A small box on the front of a ward cart holds a sanitizer bottle and a radio receiver. Its back joins the box to the cart. Datum: middle of the box's lower rear edge, x right, z up.

- Behind is a flat wooden wall. M4 screws come through it at x -38 and 108, z 46 and 135, and nobody can hold a nut inside.
- In front is a sheet shell, 160 mm high and 267 mm wide inside, open at the rear. The underside of its floor is at z 0. It offers rivet holes 12 mm in from the rear plane: at z 30 and 110 in both sides, and at x -118, 20 and 118 in the floor.
- A lead passes a grommet for a 20 mm hole at (108, 20).
- The receiver, 47 x 26 mm, is taped on at (30, 125).
- Someone leaning on the pump brings 150 N down at x -74, 46 mm in front of the wall.
- 20 a year.

Someone leaning on the bottle tries to turn the box on the wall as well as pull it off. The load is 109 mm to the side of the screws' middle: 16.4 N m, or about 48 N on each of four screws at 85.5 mm, plus 37.5 N of direct load. The pull off the wall is smaller still, so 1.5 mm aluminium sheet is enough.

It is laser-cut, with three 18 mm flanges folded forward. The two side flanges lie inside the shell. The lower one goes under the shell's floor, so the floor rests on metal and not on its rivets alone. Rivet holes are 3.5 mm for 3 mm rivets, because the pattern crosses three bends.

Four 5.4 mm holes take clinched M4 nuts, so the box can be screwed on from behind the wall. The rear face stays flat against the wood. Between the nuts there is plain sheet for the receiver's tape.

CAD program (CadQuery, mm):

```python
"""Box back. Its side flanges lie inside the shell, its lower flange under it."""

import cadquery as cq

BOX_X = -108
BOX_W = 270
BOX_H = 160
SHEET_T = 1.5  # aluminium sheet, bent with an inside radius of one thickness
BOX_FLANGE = 18
RIVET_IN = 12
RIVET_MATE_HOLE = 3.5
SIDE_RIVET_Z = (30, 110)
FLOOR_RIVET_X = (-118, 20, 118)
BOX_SCREWS = [(x, z) for x in (-38, 108) for z in (46, 135)]
BOX_LEAD = (-BOX_X, 20)
BOX_LEAD_HOLE = 20
CLINCH_HOLE = {3: 4.2, 4: 5.4}

SIDE_RIVETS = [(-RIVET_IN, z) for z in SIDE_RIVET_Z]
FLOOR_RIVETS = [(x, -RIVET_IN) for x in FLOOR_RIVET_X]


def block(width, depth, height, z, bends, radius):
    """A block standing on z, its front at the flanges' free edges, with its bends rounded."""
    return (
        cq.Workplane("XY", origin=(0, -BOX_FLANGE, z))
        .box(width, depth, height, centered=(True, False, False))
        .edges(bends)
        .fillet(radius)
    )


t = SHEET_T

# back wall with the side flanges
side_bends = "|Z and >Y"
sides = block(BOX_W - 2 * t, BOX_FLANGE, BOX_H - 2 * t, 2 * t, side_bends, 2 * t).cut(
    block(BOX_W - 4 * t, BOX_FLANGE - t, BOX_H - 2 * t, 2 * t, side_bends, t)
)

# back wall with the lower flange
floor_bend = "|X and >Y and <Z"
floor = block(BOX_W - 6 * t, BOX_FLANGE, BOX_H + t, -t, floor_bend, 2 * t).cut(
    block(BOX_W - 6 * t, BOX_FLANGE - t, BOX_H, 0, floor_bend, t)
)

# holes
side_holes = (
    cq.Workplane("YZ", origin=(-BOX_W / 2, 0, 0))
    .pushPoints(SIDE_RIVETS)
    .circle(RIVET_MATE_HOLE / 2)
    .extrude(BOX_W)
)
floor_holes = (
    cq.Workplane("XY")
    .pushPoints(FLOOR_RIVETS)
    .circle(RIVET_MATE_HOLE / 2)
    .extrude(-2 * t)
)
screw_holes = (
    cq.Workplane("XZ")
    .pushPoints(BOX_SCREWS)
    .circle(CLINCH_HOLE[4] / 2)
    .extrude(t)
)
lead_hole = cq.Workplane("XZ").center(*BOX_LEAD).circle(BOX_LEAD_HOLE / 2).extrude(t)

result = (
    sides.union(floor)
    .cut(side_holes)
    .cut(floor_holes)
    .cut(screw_holes)
    .cut(lead_hole)
)
```
